Design the duct that joins the floor head of a pool vacuum to its body and lets the body tilt from 26 to 80 degrees, while 95 L/min of water and leaves pass up through it. Taking the pivot axis as datum, the head gives a room of at least 22.5 mm radius and 89 mm width, open below to a suction mouth of 29 x 68 mm, with bearings of 13.4 mm bore beyond each end, out to 54.6 mm from the middle. The duct leaves this room through a window 70 mm wide, whose edges stop it at 26 and 80 degrees if its underside lies 15 mm below the pivot axis and its top 21 mm above. The body's nozzle begins 42 mm along the duct, on an axis 3 mm above the pivot, with a tip slanted by 9 degrees; its socket is 25 mm deep and 54.3 x 34.3 mm, with round sides, and has a conical catch 0.55 mm high on either side, 19 mm in. A user pushes with up to 100 N along the duct, in chlorinated water and sun, and we build 30,000 a year.

The duct has to turn in the head without closing, so it ends in a hollow cross barrel of 44 mm diameter, open toward the floor. That leaves at least 0.5 mm of radius in the head's room; some water leaks past, but the barrel doesn't rub.

Trunnions of 13 mm run in the bearings with 0.2 mm of radial play, wetted by the water. They are cored to keep the walls even. 

The bore is 48 x 28 mm, about 1,260 mm², which gives 1.25 m/s. The other end is a spigot of 54 x 34 mm. Its wall thins to about 2 mm, so that it yields to the nozzle's catches, which click into 4.2 mm holes. A slanted shoulder takes the push, not the catches. With a duct 56 mm wide it would be only 0.36 mm high and, with 0.15 mm of play in the socket, would lap the nozzle's tip by 0.2 mm, which rounded edges and the mouldings' scatter can use up. So the duct is 58 mm across its round sides, where the shoulder is 1.36 mm high and laps by 1.2 mm. Its height stays at 36 mm, because the window's edges stop it, so the flat top and bottom lap by only 0.2 mm and the round sides carry the push. The mould draws along the duct, so this width runs down to the barrel; it makes the side walls 4 to 4.5 mm thick, and they may sink a little.

ASA stands sun and pool water. The mould parts through the barrel's axis, and side slides core the trunnions and pierce the holes.

The model, in build123d:

```python
"""Neck. The origin is the middle of the pivot axis, which is y; z runs along the duct, and x upward."""

from math import radians, sin, tan
from build123d import *

WALL = 2.2
DRAFT = 0.6
CORNER, SHUT_OFF = 1, 3  # radius of the inside corners between walls; draft where the halves of a mould shut on each other
BARREL_R, BARREL_HALF = 22, 43.5
TRUNNION_R, TRUNNION_END = 6.5, 54
DUCT_RISE, NOZZLE_AT = 3, 42
NECK_R, NECK_FLAT, NECK_BLEND = 29, 18, 3  # the round sides end in a shoulder that takes the push on the nozzle
SPIGOT_R, SPIGOT_FLAT, SPIGOT_END = 27, 17, 25
BORE_R, BORE_FLAT = 24, 14
MOUTH_LIP_Z, MOUTH_LIP_HALF = -7, 15  # the barrel's lower lip ends in a land
NOZZLE_SLANT = 9
CATCH_AT = 19
CATCH_D = 4
SPIGOT_LIP = 2.1
RIM_AT = 305
CANISTER = (  # z, top, bottom, half width, roundness
    (0, 20.5, -20.5, 30, 0.05), (28, 30, -24.5, 34, 0.15), (62, 41, -30, 39.5, 0.55), (102, 53.5, -37.5, 47, 0.85),
    (162, 68, -50, 59, 1), (205, 76.5, -58.5, 67.5, 1), (238, 82, -64, 73, 1), (268, 86, -68, 77, 1), (RIM_AT, 88.5, -70.5, 79.5, 1))
CUT = Mode.SUBTRACT
FLIP = Rot(180, 0, 0)
ALONG_Y = Rot(-90, 0, 0)


def slope(length, draft=DRAFT):
    return abs(length) * tan(radians(draft))


def outline(*corners, closed=True):
    """A wire through corners (x, y), or (x, y, radius) where the corner is rounded."""
    points, runs = [Vector(*c[:2]) for c in corners], []
    for k, (corner, p) in enumerate(zip(corners, points)):
        if len(corner) < 3:
            runs.append([p])
            continue
        a, b = (points[k - 1] - p).normalized(), (points[(k + 1) % len(points)] - p).normalized()
        half, r = radians(a.get_angle(b)) / 2, corner[2]
        runs.append([p + a * (r / tan(half)), p + (a + b).normalized() * (r / sin(half) - r), p + b * (r / tan(half))])
    edges = []
    for run, following in zip(runs, runs[1:] + (runs[:1] if closed else [])):
        edges += [Edge.make_three_point_arc(*run)] if len(run) == 3 else []
        edges.append(Edge.make_line(run[-1], following[0]))
    return Wire(edges)


def oblong(x0, x1, y0, y1, r=0):
    return Face(outline(*[(x, y, r) if r else (x, y) for x, y in ((x0, y0), (x1, y0), (x1, y1), (x0, y1))]))


def turned(*profile, angle=360):
    """A profile of (radius, z) turned about Z."""
    return Solid.revolve(Plane.XZ * Face(outline(*profile)), angle, Axis.Z)


def post(d, z0, z1, draft=DRAFT):
    """Round, d across at z0, narrowing toward z1."""
    return turned((0, z0), (d / 2, z0), (d / 2 - slope(z1 - z0, draft), z1), (0, z1))


def raised(face, z0, z1, draft=DRAFT):
    """A face of the XY plane, at z0, narrowing toward z1."""
    solid = Solid.extrude(Pos(0, 0, z0) * face, (0, 0, z1 - z0))
    sides = [f for f in solid.faces() if f.bounding_box().size.Z > 0.01]
    return solid.draft(sides, Plane((0, 0, z0), z_dir=(0, 0, z1 - z0)), draft) if draft else solid


def across(half, *corners):
    """An outline of (x, z), from y = -half to half."""
    return Solid.extrude(Plane.XZ.offset(half) * Face(outline(*corners)), (0, 2 * half, 0))


def duct(r, flat, z0, z1, draft=DRAFT, low=None, corner=0):
    """Round sides between a flat top and bottom, narrowing toward z1."""
    less, low = slope(z1 - z0, draft), low or flat
    solid = (post(2 * r, z0, z1, draft) & across(r + 5, (-low, z0), (flat, z0), (flat - less, z1), (less - low, z1))).solid()
    return solid.fillet(corner, [e for e in solid.edges() if e.bounding_box().size.Z > 1 and abs(e.center().X) > 1]) if corner else solid


def level(edges, z):
    """Those that lie at that height."""
    return [e for e in edges if abs(e.bounding_box().min.Z - z) + abs(e.bounding_box().max.Z - z) < 0.01]


def round_edges(solid, z, r):
    """Rounds the edges of the face at that height."""
    return solid.fillet(r, level(solid.edges(), z))


def cored(room, wall):
    """The room up to that wall, rounded where they meet."""
    rest = (room - wall).solid()
    return rest.fillet(CORNER, new_edges(room, wall, combined=rest))


def nozzle_front(z=0):
    """All that lies ahead of the nozzle's slanted tip."""
    at = lambda x: z + (CANISTER[0][1] - x) * tan(radians(NOZZLE_SLANT)) + 0.3
    return across(45, (-35, at(-35)), (35, at(35)), (35, z - 60), (-35, z - 60))


def under_bore():
    """The part of the barrel's inside that lies under the duct's bore."""
    x = DUCT_RISE - BORE_FLAT + 2.5
    return ALONG_Y * post(2 * (BARREL_R - WALL), -30, 30, 0) & across(35, (-30, 0), (x, 0), (x - slope(BARREL_R, SHUT_OFF), BARREL_R), (-30, BARREL_R))


def neck_mouth():
    """The barrel's mouth and lower chamber, open toward the floor."""
    low = BARREL_R - WALL + DUCT_RISE - 0.4
    chamber = Pos(DUCT_RISE, 0) * duct(BORE_R, BORE_FLAT, 0, BARREL_R, low=low) & under_bore()
    return Pos(DUCT_RISE, 0) * duct(BORE_R + slope(25), BORE_FLAT + slope(25), -25, 0, low=low + slope(25), corner=CORNER) + chamber


def neck_bore():
    end, flare = NOZZLE_AT + SPIGOT_END, NOZZLE_AT - 2
    r, flat = SPIGOT_R - SPIGOT_LIP, SPIGOT_FLAT - SPIGOT_LIP
    thin = duct(r, flat, end, NOZZLE_AT + 6, corner=CORNER) + duct(r - slope(SPIGOT_END - 6), flat - slope(SPIGOT_END - 6), NOZZLE_AT + 6, flare, 8, corner=CORNER)
    return Pos(DUCT_RISE, 0) * (duct(BORE_R + slope(end), BORE_FLAT + slope(end), end, 0, corner=CORNER) + thin) - under_bore()


def neck_body():
    """The barrel, blended into the duct."""
    barrel = ALONG_Y * post(2 * BARREL_R, -BARREL_HALF, BARREL_HALF, 0)
    tube = Pos(DUCT_RISE, 0) * (duct(NECK_R, NECK_FLAT, 0, NOZZLE_AT + SPIGOT_END, corner=NECK_BLEND) & nozzle_front(NOZZLE_AT))
    body = (Rot(0, 90, 0) * barrel + tube).solid()
    return body.fillet(NECK_BLEND, [e for e in new_edges(Rot(0, 90, 0) * barrel, tube, combined=body) if e.center().Z > 1])


end, catch = NOZZLE_AT + SPIGOT_END, NOZZLE_AT + CATCH_AT
with BuildPart() as neck:
    add(neck_body())
    with Locations((DUCT_RISE, 0)):
        add(duct(SPIGOT_R + slope(catch - 30), SPIGOT_FLAT + slope(catch - 30), 30, end))
    shell = Pos(DUCT_RISE, 0) * post(2 * (BORE_R + 3.6), -30, 30, 0)
    for turn in (ALONG_Y, FLIP * ALONG_Y):  # cored ends and trunnions
        add(cored(turn * turned((TRUNNION_R + 0.8, 12), (BARREL_R - WALL - 0.3, 12), (BARREL_R - WALL + 0.1, BARREL_HALF), (TRUNNION_R + 0.4, BARREL_HALF)), shell), mode=CUT)
        add(turn * turned((0, BARREL_HALF), (TRUNNION_R, BARREL_HALF), (TRUNNION_R - 0.1, TRUNNION_END - 0.6), (TRUNNION_R - 0.6, TRUNNION_END), (0, TRUNNION_END)))
        add(cored(turn * post(9.4, TRUNNION_END, 20), shell), mode=CUT)
    add(neck_bore(), mode=CUT)
    add(neck_mouth(), mode=CUT)
    add(round_edges(raised(oblong(-30, -10, -MOUTH_LIP_HALF, MOUTH_LIP_HALF, 3), -25, MOUTH_LIP_Z, 2), MOUTH_LIP_Z, CORNER), mode=CUT)
    add(Pos(DUCT_RISE, 0, catch) * ALONG_Y * post(CATCH_D + 0.2, -30, 30, 0), mode=CUT)  # the nozzle's catches snap in here

result = neck.part
```
